We need the screw that locks a drill press table to its column. The table's bracket is a slit iron collar, and the screw draws the slit shut.

Measure from the flat seat on the near lug, a 16 mm circle. A 9 mm clear hole runs 15 mm in, then comes the 2 mm slit, then an M8 thread from 17 to 32 mm. On the outside a folding lever is riveted to the screw: 3 mm rivet, its axis 23 mm out from the seat, in a fork 4 mm wide and 11 mm across. The lever must fold to either side. People pull it with up to 100 N at 67 mm from the rivet, with oily hands. Yearly need: 5,000.

The pull gives 100 N × 67 mm = 6.7 N m, and all of it passes through whatever fits inside a 4 mm fork. A tongue 3.8 mm thick and 10 mm wide then sees about 180 N/mm² in shear. Mild steel would yield, so I take 42CrMo4, quenched and tempered, and blacken it.

The part is turned in one piece. The M8 shank is 32 mm long and ends about flush with the far lug. A 15 mm collar bears on the seat and just fits its 16 mm circle. Beyond it the bar is 10 mm thick, and two flats are milled to form the tongue, with a 3.2 mm hole for the rivet. The flats run almost down to the collar, which gives the fork room to fold, and end in a 4 mm radius, because a sharp corner there would crack first.

The part in CadQuery (millimetres):

```python
"""Clamp screw."""

import cadquery as cq

CLAMP_HALF = 16
CLAMP_REACH = 23
HANDLE_D = 12
HANDLE_END = 5
TONGUE_T = 3.8
TONGUE_HOLE = 3.2
CLAMP_BLADE_W, CLAMP_BLADE, CLAMP_BLADE_R = 10, 18.5, 4  # the clamp screw's tongue runs out into its collar


def near(u, v):
    return cq.selectors.NearestToPointSelector((u, v, 0))


# From the M8 tip to the collar's rim, and from there to the tongue's end
tip, end, r = -2 * CLAMP_HALF, CLAMP_REACH + HANDLE_END, CLAMP_BLADE_W / 2
profile = (
    cq.Sketch()
    .polygon([
        (0, tip), (3.2, tip), (4, tip + 0.8), (4, 0), (7.5, 0),
        (7.5, 2.5), (r, 3.5), (r, end), (0, end), (0, tip),
    ])
    .vertices(near(7.5, 2.5)).fillet(0.5).reset()
    .vertices(near(r, 3.5)).fillet(1).reset()
    .vertices(near(r, end)).fillet(3).reset()
)
screw = cq.Workplane("XZ").placeSketch(profile).revolve(360, (0, 0, 0), (0, 1, 0))

# Mills the screw's end to the tongue that its folding handle is riveted to
cheek, foot, top = TONGUE_T / 2, CLAMP_REACH - CLAMP_BLADE, CLAMP_REACH + HANDLE_D
side = (
    cq.Sketch()
    .polygon([(cheek, foot), (HANDLE_D, foot), (HANDLE_D, top), (cheek, top), (cheek, foot)])
    .vertices(near(cheek, foot)).fillet(CLAMP_BLADE_R).reset()
)
mill = cq.Workplane("YZ").placeSketch(side).extrude(HANDLE_D, both=True)
rivet_hole = (
    cq.Workplane("XZ", origin=(0, 0, CLAMP_REACH))
    .circle(TONGUE_HOLE / 2)
    .extrude(HANDLE_D, both=True)
)

result = screw.cut(mill).cut(mill.mirror("XZ")).cut(rivet_hole)
```
